The sealed body of a six-wheel sewer crawler carries all its other units; measure x aft, y sideways and z up from the floor under the middle axle. Each flank bears three axles at x -155, 0 and 155, z 57.5 (front bearing 12 x 28 x 8 from y 33, the others 12 x 24 x 6 from y 35) and, spaced 38.75 between them, six 6 mm idler pins; their 41.3 mm gears run between y 41 and 50.5 under a 366 x 54 cover with twenty M3 screws. Two 36 mm motors at y ±18.5 and an 88 x 70 board go inside, a deck with eleven M3 screws closes the top at z 94, an M24 x 1.5 tether socket at z 54 pulls the tail with 1,500 N, the gas inside is at 1.2 bar, the room is x -198 to 230 and 20 off the floor, and 200 are needed yearly. The motors turn the front axles through bevel gears; their mount takes two M4 screws at y ±33.7 and two 5 mm dowels at y ±10, all at x -128.75. Converter, modem, fuse holder, brake resistor and an M4 earth screw also sit on the bay's floor. Under the belly, at z 25, four M5 screws at x -168 and -142, y ±46, hold the front loop's saddles, and one M3 screw a flank at x 160, z 90 holds the rail.

The body has to be gas-tight and hold two gear trains in line. I mill it to 380 x 112 x 69 from one slightly larger 6061-T6 billet, and anodise it: 200 a year do not repay a die-casting tool, and a sand casting could leak through its pores.

The bay is open at the top, with a floor of 10 mm or more, so its M3 threads stay blind. Between bay and gear gallery the wall is 3.5 mm. That is too thin for bearings, so the bay narrows at the front and middle axles. The rear axles sit in the solid tail, which also gives the tether's thread its depth.

The gallery follows the gears in lobes. Its O-ring groove dips between them and leaves the cover screws outside the seal, in the cusps. Six pins enter a cover at once, so their holes lie within a 0.04 zone, bored in one set-up per flank. The zone holds out to the pins' ends at y 54.1, since a hole only 3.5 deep could lean within it. With the same zone in the cover, a pin can stand 0.04 off its hole's axis, and cover holes of 6.05 would give only 0.025 all round. I therefore ask the cover's designer to open them to 6.08, which gives the full 0.04; the hull's own holes keep their size, for they grip the pins.

The model, in CadQuery:

```python
"""Hull."""

import cadquery as cq
from math import cos, radians, sin, tan

SIDES = (-1, 1)
UP = (0, 0, 1)
DOWN = (0, 0, -1)
ASTERN = (1, 0, 0)
PITCH = {2: 0.4, 2.5: 0.45, 3: 0.5, 4: 0.7, 5: 0.8, 6: 1, 8: 1.25}
DRILL_POINT = 140
RUN_OUT = 2  # pitches that a blind hole is drilled past its tap
LEAD_IN = 0.5
SEAT_PLAY = 0.01
PIN_GRIP = 0.03  # how much smaller the hole of a pressed pin or gear is
GROOVE_W = 2.1
GROOVE_DEEP = 1.2
AXLE_PITCH, AXLE_Z = 155, 57.5
AXLES = (-AXLE_PITCH, 0, AXLE_PITCH)
TRAIN_M = 1.25
TRAIN_Z = 31
MESH = TRAIN_M * TRAIN_Z
TRAIN = [k * MESH for k in range(-4, 5)]
IDLERS = [x for x in TRAIN if x not in AXLES]
NOSE, TAIL, HULL_Y, BELLY, HULL_TOP = -194, 186, 56, 25, 94
NOSE_CHAMFER, TAIL_CHAMFER = 14, 8
BAY_FRONT, BAY_REAR, BAY_Y, WAIST_Y, WAIST_X, BAY_R = -180, 130, 37.5, 33, 14, 8.5
FLOOR, MOTOR_FLOOR, MOTOR_BAY, FRONT_WAIST_X, FRONT_WAIST_Y = 35, 38, -138, -141, 31
GALLERY_Y, GALLERY_R, GALLERY_SEAL_R, CUSP_R = 41, 21.5, 23.7, 5
COVER_Y, COVER_X, COVER_H, COVER_R = 50.5, 183, 27, 8
CUSPS = [(k + 0.5) * MESH for k in range(-5, 5)]
CUSP_Z = 22.5
COVER_SCREWS = [(x, v * CUSP_Z) for v in SIDES for x in CUSPS]
INNER_BEARING_Y = 35
DRIVE_BEARING_Y = 33
IDLER_PIN_D = 6
TETHER_Z = 54
MOTOR_X = -119
BULKHEAD_T = 5
BLOCK_T = 9.5
BLOCK_BACK = MOTOR_X - BULKHEAD_T
BULKHEAD_X = BLOCK_BACK - BLOCK_T / 2
BULKHEAD_SCREWS = [(BULKHEAD_X, s * 33.7) for s in SIDES]
BULKHEAD_DOWELS = [(BULKHEAD_X, s * 10) for s in SIDES]
DECK_SCREWS = [(x, s * 50) for s in SIDES for x in (-183, -117, -43, 79, 136)] + [(-189.5, 0)]
CONVERTER_X, CONVERTER_HOLES = 57, [(-24.5, 13), (24.5, -13)]
MODEM_X, MODEM_HOLES = 108, [(0, -14), (0, 14)]
RESISTOR = (66, -28.5)
FUSE = (122, 30)
FUSE_FOOT = -10.5
FUSE_TURN = 45
EARTH = (114.5, -22.5)
FUSE_SCREW = (FUSE[0] + FUSE_FOOT * cos(radians(FUSE_TURN)), FUSE[1] + FUSE_FOOT * sin(radians(FUSE_TURN)))
MODULE_SCREWS = [(x0 + x, y) for x0, holes in ((CONVERTER_X, CONVERTER_HOLES), (MODEM_X, MODEM_HOLES)) for x, y in holes] + [FUSE_SCREW, RESISTOR]
MAIN_BOARD_X = 66
MAIN_HOLES = [(x, v * 22.5) for x in (-26, 39.5) for v in SIDES]
SADDLE_SCREWS = [(s * 13, 46) for s in SIDES]
RAIL_Z = 90
RAIL_SCREW_X = 160


def oblong(x0, x1, y0, y1, z0, z1, radius):
    """A block with rounded upright edges."""
    base = cq.Workplane("XY", origin=((x0 + x1) / 2, (y0 + y1) / 2, z0))
    return base.rect(x1 - x0, y1 - y0).extrude(z1 - z0).edges("|Z").fillet(radius)


def upright(*xs):
    """Picks the edges that stand at one of the given x."""
    return lambda edge: any(abs(edge.Center().x - x) < 0.01 for x in xs)


def flank(s, y):
    """A workplane at the axles' height that looks out of side s."""
    return cq.Workplane(cq.Plane(origin=(0, s * y, AXLE_Z), xDir=(1, 0, 0), normal=(0, s, 0)))


def bores(points, way, section):
    """Turned tools, one at each point, from (diameter, z) corners; way looks out of the face."""
    corners = [(0, section[0][1])] + [(d / 2, z) for d, z in section]
    if section[-1][0]:
        corners.append((0, section[-1][1]))
    tool = cq.Workplane("XZ").polyline(corners).close().revolve(360, (0, 0, 0), (0, 1, 0)).val()
    return cq.Compound.makeCompound([tool.moved(cq.Location(cq.Plane(origin=p, normal=way))) for p in points])


def drilled(points, way, d, deep):
    return bores(points, way, [(d, 0), (d, -deep)])


def seats(points, way, d, deep, lead=LEAD_IN):
    return bores(points, way, [(d + 2 * lead, 0), (d, -lead), (d, -deep)])


def tapped(points, way, d, deep):
    """Tapped holes, from the mouth to the drill's point."""
    core, floor = d - PITCH[d], deep + RUN_OUT * PITCH[d]
    return bores(points, way, [(d, 0), (d, -deep), (core, -deep), (core, -floor), (0, -floor - core / 2 / tan(radians(DRILL_POINT / 2)))])


def reamed(points, way, bore, deep):
    """A pin's blind hole, with the drill's run-out under it."""
    core, floor = round(20 * bore - 4) / 20, deep + 0.6
    return bores(points, way, [(bore + 0.6, 0), (bore, -0.3), (bore, -deep), (core, -deep), (core, -floor), (0, -floor - core / 2 / tan(radians(DRILL_POINT / 2)))])


def lobed(plane, radius):
    """The outline round the spur train, at a radius from each gear's axis."""
    cusp = GALLERY_SEAL_R + CUSP_R
    high = (cusp**2 - (MESH / 2) ** 2) ** 0.5
    dx, dz = radius * MESH / 2 / cusp, radius * high / cusp
    valley = high - cusp + radius
    first, last = TRAIN[0], TRAIN[-1]
    path = plane.moveTo(first + dx, dz)
    for x in TRAIN[1:-1]:
        path = path.threePointArc((x - MESH / 2, valley), (x - dx, dz)).threePointArc((x, radius), (x + dx, dz))
    path = path.threePointArc((last - MESH / 2, valley), (last - dx, dz))
    path = path.threePointArc((last + radius, 0), (last - dx, -dz))
    for x in TRAIN[-2:0:-1]:
        path = path.threePointArc((x + MESH / 2, -valley), (x + dx, -dz)).threePointArc((x, -radius), (x - dx, -dz))
    path = path.threePointArc((first + MESH / 2, -valley), (first + dx, -dz))
    return path.threePointArc((first - radius, 0), (first + dx, dz)).close()


def deck_seal(by):
    """The block inside the deck seal's path, grown by an offset."""
    return oblong(BAY_FRONT - 4.5 - by, BAY_REAR + 5 + by, -45.5 - by, 45.5 + by, HULL_TOP - GROOVE_DEEP, HULL_TOP, 12 + by)


hull = (
    cq.Workplane("XZ")
    .polyline([(NOSE, BELLY + NOSE_CHAMFER), (NOSE + NOSE_CHAMFER, BELLY), (TAIL - TAIL_CHAMFER, BELLY), (TAIL, BELLY + TAIL_CHAMFER),
               (TAIL, HULL_TOP - TAIL_CHAMFER), (TAIL - TAIL_CHAMFER, HULL_TOP), (NOSE, HULL_TOP)])
    .close()
    .extrude(HULL_Y, both=True)
)

# the bay narrows at the axles, where the inner bearings sit
shoulder_x = FRONT_WAIST_X + BAY_Y - FRONT_WAIST_Y
bay_half = [(BAY_FRONT, FRONT_WAIST_Y), (FRONT_WAIST_X, FRONT_WAIST_Y), (shoulder_x, BAY_Y), (-WAIST_X - 4, BAY_Y), (-WAIST_X + 2, WAIST_Y),
            (WAIST_X - 2, WAIST_Y), (WAIST_X + 4, BAY_Y), (BAY_REAR, BAY_Y)]
bay = (
    cq.Workplane("XY", origin=(0, 0, MOTOR_FLOOR))
    .polyline(bay_half + [(x, -y) for x, y in reversed(bay_half)])
    .close()
    .extrude(HULL_TOP - MOTOR_FLOOR)
)
bay = bay.edges("|Z").filter(upright(FRONT_WAIST_X, -WAIST_X + 2, WAIST_X - 2)).fillet(3)
bay = bay.edges("|Z").filter(upright(BAY_FRONT, shoulder_x, -WAIST_X - 4, WAIST_X + 4, BAY_REAR)).fillet(BAY_R)
hull = hull.cut(bay)
hull = hull.cut(oblong(BAY_FRONT, MOTOR_BAY + 1, -26, 26, FLOOR, MOTOR_FLOOR, BAY_R))
hull = hull.cut(oblong(WAIST_X + 4, BAY_REAR, -BAY_Y, BAY_Y, FLOOR, MOTOR_FLOOR, BAY_R))
hull = hull.cut(deck_seal(GROOVE_W / 2).cut(deck_seal(-GROOVE_W / 2)))

for s in SIDES:
    way = (0, s, 0)
    cover = flank(s, COVER_Y).rect(2 * (COVER_X + 0.1), 2 * (COVER_H + 0.1)).extrude(HULL_Y - COVER_Y).edges("|Y").fillet(COVER_R + 0.1)
    gallery = lobed(flank(s, GALLERY_Y), GALLERY_R).extrude(COVER_Y - GALLERY_Y)
    seal_outer, seal_inner = [lobed(flank(s, COVER_Y - GROOVE_DEEP), GALLERY_SEAL_R + by).extrude(GROOVE_DEEP) for by in (GROOVE_W / 2, -GROOVE_W / 2)]
    hull = hull.cut(cover).cut(gallery).cut(seal_outer.cut(seal_inner))
    hull = hull.cut(seats([(AXLES[0], s * GALLERY_Y, AXLE_Z)], way, 28 + SEAT_PLAY, GALLERY_Y - DRIVE_BEARING_Y))  # bearing 6001, which takes the bevel's load too
    hull = hull.cut(drilled([(AXLES[0], s * GALLERY_Y, AXLE_Z)], way, 24, GALLERY_Y - FRONT_WAIST_Y))
    hull = hull.cut(seats([(x, s * GALLERY_Y, AXLE_Z) for x in AXLES[1:]], way, 24 + SEAT_PLAY, GALLERY_Y - INNER_BEARING_Y))  # bearing 6901
    hull = hull.cut(drilled([(x, s * GALLERY_Y, AXLE_Z) for x in AXLES[1:]], way, 20, GALLERY_Y - WAIST_Y))
    hull = hull.cut(seats([(x, s * GALLERY_Y, AXLE_Z) for x in IDLERS], way, IDLER_PIN_D - PIN_GRIP, GALLERY_Y - BAY_Y, 0.3))  # position 0.04, held out to the pins' ends at y 54.1
    hull = hull.cut(tapped([(x, s * COVER_Y, AXLE_Z + z) for x, z in COVER_SCREWS], way, 3, 8))
    hull = hull.cut(tapped([(RAIL_SCREW_X, s * HULL_Y, RAIL_Z)], way, 3, 9))
    hull = hull.cut(tapped([(AXLES[0] + x, s * y, BELLY) for x, y in SADDLE_SCREWS], DOWN, 5, 8.3))

hull = hull.cut(tapped([(x, y, HULL_TOP) for x, y in DECK_SCREWS], UP, 3, 7))
hull = hull.cut(tapped([(x, y, MOTOR_FLOOR) for x, y in BULKHEAD_SCREWS], UP, 4, 9.2))
hull = hull.cut(reamed([(x, y, MOTOR_FLOOR) for x, y in BULKHEAD_DOWELS], UP, 5 - PIN_GRIP, 7))
hull = hull.cut(tapped([(x, y, FLOOR) for x, y in MODULE_SCREWS] + [(MAIN_BOARD_X + x, y, FLOOR) for x, y in MAIN_HOLES], UP, 3, 6.8))
hull = hull.cut(tapped([(*EARTH, FLOOR)], UP, 4, 6.4))  # left bare by the anodising
# tail socket: O-ring bore, M24 x 1.5 and the way for the wires
hull = hull.cut(bores([(TAIL, 0, TETHER_Z)], ASTERN, [(28, 0), (27, -LEAD_IN), (27, -7), (24, -7), (24, -20), (22.5, -20), (22.5, -24), (12, -24), (12, BAY_REAR - TAIL)]))

result = hull
```
